Background: a pool robot scrubs with a front brush in two halves, and this is the working surface of one half. The robot weighs only about 7 N under water, and its tracks must stay on the floor.

- Core: 129 mm long, 46.8 mm across in the middle and 45.4 mm at the ends, with six evenly spaced keys that reach a radius of 24.5 mm.
- Axis 37.6 mm above the floor; the hull leaves a radius of 41 mm.
- Turns at 86 rpm while the robot travels at 0.18 m/s, on tiles, joints and liner.
- Goes on from one end, and can be replaced.
- Chlorinated water. 60,000 a year.

The fins have to touch without carrying the robot, so they reach a radius of 38.5 mm, 0.9 mm past the floor line. That leaves 2.5 mm to the hull.

Eighteen rows stand on a thin sleeve. Each fin is 13.5 mm high and thins to 1.2 mm at the tip, so it bends easily. Slits every 21.5 mm cut a row into six fins, and each follows tile joints on its own. The slits widen at the tips, which rounds the fins' corners.

The 45.6 mm bore is stretched over the thicker middle of the core, and six grooves with sloping flanks find its keys. Each groove lies under a row of fins, where the sleeve is backed up.

TPE is soft, stands pool water and can be injection moulded. Radial segments of the mould free the slit fins.

CAD program (CadQuery, mm):

```python
"""Brush skin, drawn with the brush's axis as z; z = 0 is the robot's middle, 0.3 mm from the inner end of skin and core."""

import math
import cadquery as cq

BELT_PITCH = 9.1
FRONT_TEETH = 44
BELT_TREAD = 4
FRONT_R = FRONT_TEETH * BELT_PITCH / math.tau
FRONT = cq.Vector(0, FRONT_R + BELT_TREAD)  # axes are (y, z)
MODULE = 1.5
RING_TEETH = 72
BRUSH_TEETH = 23
BRUSH_ANGLE = math.radians(235)
BRUSH = FRONT + cq.Vector(math.cos(BRUSH_ANGLE), math.sin(BRUSH_ANGLE)) * (MODULE * (RING_TEETH - BRUSH_TEETH) / 2)
FIN_ROWS = 18
FIN_PITCH = 21.5
FIN_SLIT = 1.4
BRUSH_FINS = 6
FIN_PRESS = 0.9
BRUSH_R = BRUSH.y + FIN_PRESS
CORE_R = 23
SLEEVE_T = 2
CORE_KEYS = 6
HALF_X = 0.3


def key_ways(z0, z1):
    """Their flanks slope, so that they find the core's keys."""
    groove = (
        cq.Workplane("XY", origin=(0, 0, z0))
        .polyline([(CORE_R - 1, -2.5), (CORE_R + 1.5, -1.2), (CORE_R + 1.5, 1.2), (CORE_R - 1, 2.5)])
        .close()
        .extrude(z1 - z0)
    )
    return [groove.rotate((0, 0, 0), (0, 0, 1), 360 * k / CORE_KEYS) for k in range(CORE_KEYS)]


radius = BRUSH_R
fins = BRUSH_FINS

length, sleeve = fins * FIN_PITCH, CORE_R + SLEEVE_T
tip = radius - sleeve - 1
slit = [(0, -FIN_SLIT / 3), (tip - 2.5, -FIN_SLIT / 2), (tip - 0.8, -FIN_SLIT), (tip + 0.2, -2 * FIN_SLIT)]  # it rounds the fins' corners

skin = cq.Workplane("XY", origin=(0, 0, HALF_X)).circle(sleeve).extrude(length)
fin = (
    cq.Workplane("XY", origin=(0, 0, HALF_X))
    .polyline([(sleeve - 1, -2), (sleeve + 2.5, -1.1), (radius, -0.6), (radius, 0.6), (sleeve + 2.5, 1.1), (sleeve - 1, 2)])
    .close()
    .extrude(length)
)
for k in range(FIN_ROWS):
    skin = skin.union(fin.rotate((0, 0, 0), (0, 0, 1), 360 * k / FIN_ROWS))

ring = (
    cq.Workplane("XZ")
    .polyline([(sleeve + 1 + r, z) for r, z in slit + [(r, -z) for r, z in slit[::-1]]])
    .close()
    .revolve(360, (0, 0, 0), (0, 1, 0))
)
for k in range(fins + 1):
    skin = skin.cut(ring.translate((0, 0, HALF_X + k * FIN_PITCH)))

skin = skin.cut(cq.Workplane("XY").circle(CORE_R - 0.2).extrude(length + 1))
for key_way in key_ways(0, length + 1):
    skin = skin.cut(key_way)

result = skin
```
